Our display engine has a dummy exhaust manifold, made as two halves that meet in the plane of the pipes' axes. This is the half toward the engine.

Datum: the rail's axis in the joint plane, x forward, y up, z outward. The outer half fixes the outline:

- Rail: 13.6 across, x = −119 to 90, then a half-round dome of 6.8 radius at each end, so −125.8 to 96.8 overall.
- Branches: about 13 across, from x = 90, 50, 14, −22, −58 and −94, running down and rearward at 45 degrees.
- Tails: about 13 across, at y = −29.5 and −43.7, back to x = −146 and −141.5, then about 42 further at 30 degrees downward.

The backing strip's face is at z = −7. Long screws of 2.2 pass through both halves into it at x = −80, −14 and 78, y = 0. The outer half has pegs 2.6 × 3 at (42, −29.5) and (−50, −43.7), and pilot holes for 2.2 × 6.5 screws at (−132, −29.5) and (−132, −43.7).

It carries no gas or heat. 30,000 a year.

Split through the axes, every pipe is a half-round trough, which leaves a two-plate mould without slides. With no heat, ABS will do. The wall is 1.6.

Solid columns stand in the troughs where screws and pegs pass, so the joint can't be crushed. At the three long screws, pads reach back to z = −7 and rest on the strip, so tightening doesn't bend the rail.

The tails stick out far behind the last of those screws and would gape. Two short screws, driven from this hidden side, close them. Their heads sit in recesses with a 2 mm floor, which leaves 4.5 of screw in the outer half. A small bar, half of it on this piece, ties the two tails together.

The peg sockets are hexagons, 2.56 across flats. A 2.6 peg crushes the six flats slightly and holds, where a tight round hole could split its column.

The part in CadQuery (millimetres):

```python
"""Manifold inner."""

import math
import cadquery as cq

WALL = 2
DRAFT = 0.6
TIGHT = 0.08
PEG = 2.6
PEG_L = 3
CLEAR = 2.7
BOSS = 5.2


def along(xs, y=0):
    return [(x, y) for x in xs]


def polar(r, angle, about=(0, 0)):
    return about[0] + r * math.cos(math.radians(angle)), about[1] + r * math.sin(math.radians(angle))


PITCH = 36
CYLINDERS = [PITCH * (2.5 - k) for k in range(6)]
PIPE, PIPE_WALL, PIPE_Y, RAIL_Z, RAIL_END, UPPER_Z, LOWER_Z, TAIL_ANGLE = 13, 1.6, -49, 171.5, -119, 142, 127.8, 30
TAILS = [(UPPER_Z, -146, (22, 34), 42), (LOWER_Z, -141.5, (14, 20), 41)]  # level, x of the knee, bend radii, length beyond the knee
BRANCHES = CYLINDERS[:1] + [x - 4 for x in CYLINDERS[1:]]
MANIFOLD_SCREWS = along((-80, -14, 78))
MANIFOLD_PEGS, TAIL_SCREWS = [(42, UPPER_Z - RAIL_Z), (-50, LOWER_Z - RAIL_Z)], [(-132, z - RAIL_Z) for z in (UPPER_Z, LOWER_Z)]
STRIP_Y = (-31, -42)
PAD_DOWN = PIPE_Y - STRIP_Y[1]


def boss(d, z0, z1, at):
    """A round boss from z0 to z1 at each place, narrowing toward z1."""
    height = abs(z1 - z0)
    top = d / 2 - height * math.tan(math.radians(DRAFT))
    cone = cq.Solid.makeCone(d / 2, top, height, cq.Vector(0, 0, z0), cq.Vector(0, 0, z1 - z0))
    return cq.Workplane("XY").pushPoints(at).eachpoint(lambda loc: cone.moved(loc))


def peg_socket(at):
    """A round peg crushes the six flats and doesn't split the boss."""
    over_corners = (PEG - TIGHT / 2) / math.cos(math.radians(30))
    return cq.Workplane("XY").pushPoints(at).polygon(6, over_corners).extrude(-(PEG_L + 0.6))


def branch(x):
    return cq.Workplane(cq.Plane(origin=(x, 0, 0), xDir=(0, 0, -1), normal=(-1, -1, 0)))


def pipes(inset=0):
    """Rail, six branches at 45 degrees and two tail pipes."""
    first, r = BRANCHES[0], PIPE / 2 - inset
    rail = r + 0.3
    tubes = (
        cq.Workplane("XY")
        .moveTo(RAIL_END - rail, 0)
        .threePointArc(polar(rail, 135, (RAIL_END, 0)), (RAIL_END, rail))
        .lineTo(first, rail)
        .threePointArc(polar(rail, 45, (first, 0)), (first + rail, 0))
        .close()
        .revolve(360, (0, 0, 0), (1, 0, 0))
    )
    for n, (z, knee, bends, tail) in enumerate(TAILS):  # from the first and the third branch
        x, y = BRANCHES[2 * n], z - RAIL_Z
        corner, bend = (x + y, y), (knee, y)
        t1 = bends[0] * math.tan(math.radians(45 / 2))
        t2 = bends[1] * math.tan(math.radians(TAIL_ANGLE / 2))
        route = (
            cq.Workplane("XY")
            .moveTo(x, 0)
            .lineTo(*polar(t1, 45, corner))
            .tangentArcPoint(polar(t1, 180, corner), relative=False)
            .lineTo(*polar(t2, 0, bend))
            .tangentArcPoint(polar(t2, 180 + TAIL_ANGLE, bend), relative=False)
            .lineTo(*polar(tail + inset, 180 + TAIL_ANGLE, bend))
            .wire()
        )
        tubes = tubes.union(branch(x).circle(r - 0.1 * n).sweep(route))
    for x in BRANCHES[1:2] + BRANCHES[3:]:
        tubes = tubes.union(branch(x).circle(r - 0.2).extrude((RAIL_Z - UPPER_Z) * math.sqrt(2)))
    return tubes


def manifold_half():
    room = (
        pipes(PIPE_WALL)
        .cut(boss(BOSS + 2, -PIPE, 0, MANIFOLD_SCREWS + TAIL_SCREWS))
        .cut(boss(BOSS + 0.2, -PIPE, 0, MANIFOLD_PEGS))
    )
    # ties the two tails
    tie = (
        cq.Workplane("back", origin=(TAIL_SCREWS[0][0] + 4, (UPPER_Z + LOWER_Z) / 2 - RAIL_Z, 0))
        .rect(14, 3.4)
        .extrude(1.5, taper=DRAFT)
    )
    below = cq.Workplane("XY").rect(400, 200).extrude(-PIPE)
    return pipes().union(tie).cut(room).intersect(below)


half = (
    manifold_half()
    .union(boss(BOSS + 1, -4, PAD_DOWN, MANIFOLD_SCREWS))
    .cut(cq.Workplane("XY").pushPoints(MANIFOLD_SCREWS + TAIL_SCREWS).circle(CLEAR / 2).extrude(-PIPE))
    .cut(boss(4.8, -PIPE, -WALL, TAIL_SCREWS))
    .cut(peg_socket(MANIFOLD_PEGS))
)

result = half
```
